The detector stand's counterweight is a stack of three steel plates. The middle and rear plates are settled and weigh 25.4 kg together; yours brings the stack to 39.2 kg.

Depth x is from the column's front, width y from its middle. Your plate lies against the middle one at x = 135, which is 406 mm high and 183 mm wide. In front, a thin sheet that guards cables stands at x = 111.2. The column's walls are at y = +-112. Guide bars fill the space from y = +-92 to the walls, between x = 136 and x = 154, and your plate has to reach in front of them so that the stack can't leave them.

Two M8 x 60 screws hold the stack from your side, 150 mm above and below the middle, threaded into the rear plate. 150 a year; it is never seen.

The plate owes 39.2 - 25.4 = 13.8 kg. Steel of 216 x 406 x 20 mm gives just that: 216 x 406 x 20 mm x 7.85 g/cm3 = 13.8 kg.

The height matches the middle plate. The width leaves 4 mm to each wall and covers the guide bars by 16 mm on both sides, so the stack is held front to back. At 20 mm thick the plate ends 3.8 mm short of the cable guard.

An M8 cap head would stand 8 mm proud and hit that guard, so both holes are countersunk.

It is plasma-cut from plate, then drilled and powder coated. The cut edges don't run on anything and have 4 mm of air, so they need no machining. Corners are rounded to 4 mm.

CAD program (FreeCAD, mm):

```python
"""Front weight. Here x is the width and y the height, from the plate's middle; z is the depth from its front face, which stands 115 behind the column's front."""

import FreeCAD as App
import Part
from FreeCAD import Vector

WEIGHT = (216, 406, 20)
CLEAR = {3: 3.4, 4: 4.5, 5: 5.5, 6: 6.6, 8: 9, 10: 11, 12: 12.5}


def countersunk(shape, d, points, depth):
    """Clearance holes for ISO 10642 heads."""
    for x, y in points:
        point = Vector(x, y, 0)
        shape = shape.cut(Part.makeCylinder(CLEAR[d] / 2, depth, point))
        shape = shape.cut(Part.makeCone(1.12 * d, d / 2, 0.62 * d, point))
    return shape


WEIGHT_BOLTS = [(0, -150), (0, 150)]
width = WEIGHT[0]

plate = Part.makeBox(width, WEIGHT[1], WEIGHT[2], Vector(-width / 2, -WEIGHT[1] / 2, 0))
corners = [e for e in plate.Edges if abs(e.CenterOfMass.z - WEIGHT[2] / 2) < 0.01]
plate = plate.makeFillet(4, corners)
plate = countersunk(plate, 8, WEIGHT_BOLTS, WEIGHT[2])

result = plate
Part.show(result)
```
